This is the last gear of a hollow painting-robot wrist. It turns the tool flange, and the paint hoses run through it.

- Datum: the point where its axis crosses that of its driving gear; toward the tool is positive.
- The driving gear has 23 bevel teeth, module 4, between 39 and 48.5 mm radius. The axes are bent by 70° and the ratio is 1:1.
- A bearing, 90 x 106 x 8 mm, lies from 70 to 78 mm, with a 0.5 mm shim on each side of its inner race. The shoulder behind its outer race has a 101 mm bore, through which the gear goes in.
- The tool flange clamps the inner race and ends on the gear at 88 mm. It has eight holes for M4 screws on an 80 mm circle.
- A fixed hose liner's seal runs in a 74 mm bore, to 45 mm. Hoses need 70 mm.
- Torque is 78 Nm rated, 200 Nm at peak. 400 a year.

Equal bevels on axes bent by 70° need 55° pitch cones, so this gear has 23 teeth like its mate. It is turned from 42CrMo4 tube, the teeth are milled and then hardened.

The toothed end is 97 mm across and passes the 101 mm shoulder. It continues as a plain collar to 69.5 mm, where its step backs the first shim and the bearing. From there a 90 mm journal runs to 88 mm.

With a 70 mm hose bore, the journal's wall is 10 mm. Eight M4 threads, 10 mm long, fit in the middle of it with 3 mm of steel on either side. M5 would leave 2.5 mm. With class 10.9 screws at 6 kN each, friction on degreased faces holds 8 x 6 x 0.15 x 40 = 288 Nm, above the peak.

Under the teeth the bore opens to 74 mm for the liner's seal. That socket is hardened with the teeth and ground with the journal, as a lip runs on it.

CAD program (CadQuery, mm):

```python
"""J6 output gear."""

import math
import cadquery as cq

SLANT = 70
GRIP = 0.006
LEAD = 0.5

PRESSURE_ANGLE = 20
WRIST_BACKLASH, SHIM = 0.06, 0.5
WRIST_BORE_R = 35
J6_SEAT = 70
LINER_LEG = 44
LINER_SOCKET_R = 37
J6_R = 45
J6_SHAFT_END = 88

# Straight bevel with stub teeth that meshes with its like across the wrist's slant. The apex is z = 0
TEETH, TOE_R, HEEL_R, FRONT = 23, 39, 48.5, 25
MODULE = 4
ADDENDUM, DEDENDUM = 3.2, 4.2
CONE = math.radians(90 - SLANT / 2)
DISTANCE = MODULE * TEETH / 2 / math.sin(CONE)

# M4 tapped holes
THREAD_D, THREAD_PITCH, THREAD_LENGTH = 4, 0.7, 10


def half_tooth(module, teeth, r, backlash):
    """Half the angle of an involute tooth at radius r, in radians."""
    pressure, pitch_r = math.radians(PRESSURE_ANGLE), module * teeth / 2
    roll = math.acos(min(1, pitch_r * math.cos(pressure) / r))
    return (math.pi * module / 2 - backlash) / (2 * pitch_r) + math.tan(pressure) - pressure - math.tan(roll) + roll


def flank(height, side):
    """A point of the gap on +x, on the back cone, `height` above the pitch line (Tredgold's involute)."""
    pitch = DISTANCE * math.tan(CONE)
    teeth = 2 * pitch / MODULE
    angle = math.pi / teeth - half_tooth(MODULE, teeth, pitch + height, WRIST_BACKLASH)
    rise = (pitch + height) * math.cos(angle) - pitch
    return cq.Vector(
        DISTANCE * math.sin(CONE) + rise * math.cos(CONE),
        side * (pitch + height) * math.sin(angle),
        DISTANCE * math.cos(CONE) - rise * math.sin(CONE),
    )


def spin(profile):
    """Revolves (radius, z) points about z."""
    return cq.Workplane("XZ").polyline(profile).close().revolve(360, (0, 0, 0), (0, 1, 0))


def bevel_teeth():
    """The gaps between the bevel teeth, with a gap on +x."""
    heights = (-DEDENDUM, 0, ADDENDUM + 0.5)
    middle = flank(0, 0)
    normal = middle.normalized()
    sides = [
        [p * (middle.dot(normal) / p.dot(normal)) for p in (flank(h, side) for h in heights)]
        for side in (1, -1)
    ]
    sections = []
    for share in ((TOE_R - 3) / sides[0][2].x, (HEEL_R + 1) / sides[0][0].x):
        left, right = ([p * share for p in side] for side in sides)
        sections.append(cq.Wire.assembleEdges([
            cq.Edge.makeThreePointArc(*left),
            cq.Edge.makeLine(left[2], right[2]),
            cq.Edge.makeThreePointArc(*right[::-1]),
            cq.Edge.makeLine(right[0], left[0]),
        ]))
    gap = cq.Solid.makeLoft(sections, True)
    return cq.Compound.makeCompound(
        [gap.rotate(cq.Vector(0, 0, 0), cq.Vector(0, 0, 1), 360 * k / TEETH) for k in range(TEETH)]
    )


# turned blank
slope = math.tan(CONE + math.atan(ADDENDUM / DISTANCE))
shaft_r = J6_R + GRIP
seat = J6_SEAT - SHIM
blank = spin([
    (WRIST_BORE_R, LINER_LEG + 1),
    (LINER_SOCKET_R, LINER_LEG + 1),  # hardened and ground for a seal's lip
    (LINER_SOCKET_R, 36),
    (TOE_R, 33),
    (TOE_R, FRONT),
    (FRONT * slope, FRONT),
    (HEEL_R, HEEL_R / slope),
    (HEEL_R, seat - LEAD),
    (HEEL_R - LEAD, seat),
    (shaft_r, seat),
    (shaft_r, J6_SHAFT_END - LEAD),
    (shaft_r - LEAD, J6_SHAFT_END),
    (WRIST_BORE_R + LEAD, J6_SHAFT_END),
    (WRIST_BORE_R, J6_SHAFT_END - LEAD),
])

# tapped holes in the shaft's end
r = (THREAD_D - THREAD_PITCH) / 2
depth = THREAD_LENGTH + 3 * THREAD_PITCH
hole = spin([
    (0, 0),
    (THREAD_D / 2, 0),
    (THREAD_D / 2, -THREAD_LENGTH),
    (r, -THREAD_LENGTH),
    (r, -depth),
    (0, -depth - 0.6 * r),
]).val()
holes = (
    cq.Workplane("XY", origin=(0, 0, J6_SHAFT_END))
    .polarArray(40, 22.5, 360, 8, rotate=False)
    .eachpoint(lambda loc: hole.moved(loc), True)
)

result = blank.cut(holes).cut(bevel_teeth())
```
